Please design the link that holds a heater block at 200 °C on an aluminium lever and keeps the heat out of the lever. Datum is the lever's face toward the track.

The heater block is 13 mm thick, with its near face 7.5 mm from the lever and a 10 mm bore through it. An M4 screw crosses that bore at right angles, 14 mm from the datum. A blade plate lies flat on the block's far face, so nothing may stand out there. The lever has a 10 mm bore, 21 mm long. Behind it sits a ring with a 10 mm bore, 10 mm long, with a set screw.

The blade's edge is 35 mm from the datum and takes 20 N upward at each stroke, up to 3,000 an hour. A separate pin keeps the block from turning. One per machine, 120 a year.

Heat and stiffness choose the material. PPS with 40% glass melts at about 280 °C and conducts roughly 0.3 W/m K. Through a 16 mm collar, 7.5 mm long, 150 K drives only about 1 W. An aluminium link would drain the heater.

The part is turned from rod. The collar fills the gap between block and lever and sets their distance. Shanks of 9.95 mm fit both bores. The front one ends 0.3 mm inside the block's far face, clear of the blade plate; the rear one passes lever and ring by 1 mm.

A 4.1 mm cross hole lets the M4 screw go through like a pin, so the plastic needs no thread. The highest bending is at the lever's face: 20 × 35 = 700 N mm on a 9.95 mm shank gives 7 MPa.

The model, in build123d:

```python
"""Front insulator, along z. The datum, the lever's face toward the track, is at z = 20; the heater block lies below it, toward -z."""

from math import acos, sin, tan
from build123d import *

PX = (1, 0, 0)
PY = (0, 1, 0)
CUT = Mode.SUBTRACT
HOME = Location()


def seat(at, way, across=None):
    """A frame at a point, with its z along way."""
    return Plane(at, x_dir=across or (PY if abs(way[0]) > 0.999 else Vector(PX) - Vector(way) * way[0]), z_dir=way).location


def about(middle, size):
    return middle - size / 2, middle + size / 2


INSULATOR_D = 10
LEVER_Y = (20, 33)
LEVER_BOSS_Y = 41
SHOE_Y = (2, 6)
SHOE_HALF = 6.5
CROSS_HOLE_D = 4.1
SHOE_COLLAR_D = 16
SHOE_COLLAR_L = 10


def profile(plane, corners):
    """A closed sketch through corners (u, v) or (u, v, radius)."""
    points, runs = [Vector(c[0], c[1]) for c in corners], []
    for k, (p, corner) in enumerate(zip(points, corners)):
        if len(corner) == 2:
            runs.append((p, None, p))
            continue
        a, b = (points[k - 1] - p).normalized(), (points[(k + 1) % len(points)] - p).normalized()
        half, r = acos(a.dot(b)) / 2, corner[2]
        runs.append((p + a * (r / tan(half)), p + (a + b).normalized() * (r / sin(half) - r), p + b * (r / tan(half))))
    with BuildSketch(plane) as sketch:
        with BuildLine():
            for (start, middle, end), following in zip(runs, runs[1:] + runs[:1]):
                if middle is not None:
                    ThreePointArc(start, middle, end)
                if (following[0] - end).length > 1e-6:
                    Line(end, following[0])
        make_face()
    return sketch.sketch


def turned(*outline, mode=Mode.ADD):
    """A body of revolution about z, through corners (diameter, z)."""
    revolve(profile(Plane.XZ, [(c[0] / 2, *c[1:]) for c in outline]), Axis.Z, mode=mode)


def stepped(start, *steps, edge=0.5):
    """A shaft along z from start, in steps (diameter, end), chamfered at both ends."""
    corners, z = [], start
    for d, end in steps:
        corners, z = corners + [(d, z), (d, end)], end
    first, last = steps[0][0], steps[-1][0]
    turned((0, start), (first - 2 * edge, start), (first, start + edge), *corners[1:-1], (last, z - edge), (last - 2 * edge, z), (0, z))


def boss(d, span, *places, mode=Mode.ADD):
    with Locations(*[p * Pos(0, 0, sum(span) / 2) for p in places or [HOME]]):
        Cylinder(d / 2, abs(span[1] - span[0]), mode=mode)


def bore(d, span, *places):
    boss(d, span, *places, mode=CUT)


def along_x(y, z):
    return seat((0, y, z), PX)


k = 1

face = SHOE_Y[k] + SHOE_HALF
with BuildPart() as part:
    stepped(face - 2 * SHOE_HALF + 0.3, (INSULATOR_D - 0.05, face), (SHOE_COLLAR_D, LEVER_Y[0]), (INSULATOR_D - 0.05, LEVER_BOSS_Y + SHOE_COLLAR_L + 1))
    bore(CROSS_HOLE_D, about(0, SHOE_COLLAR_D), along_x(0, SHOE_Y[k]))

result = part.part
```
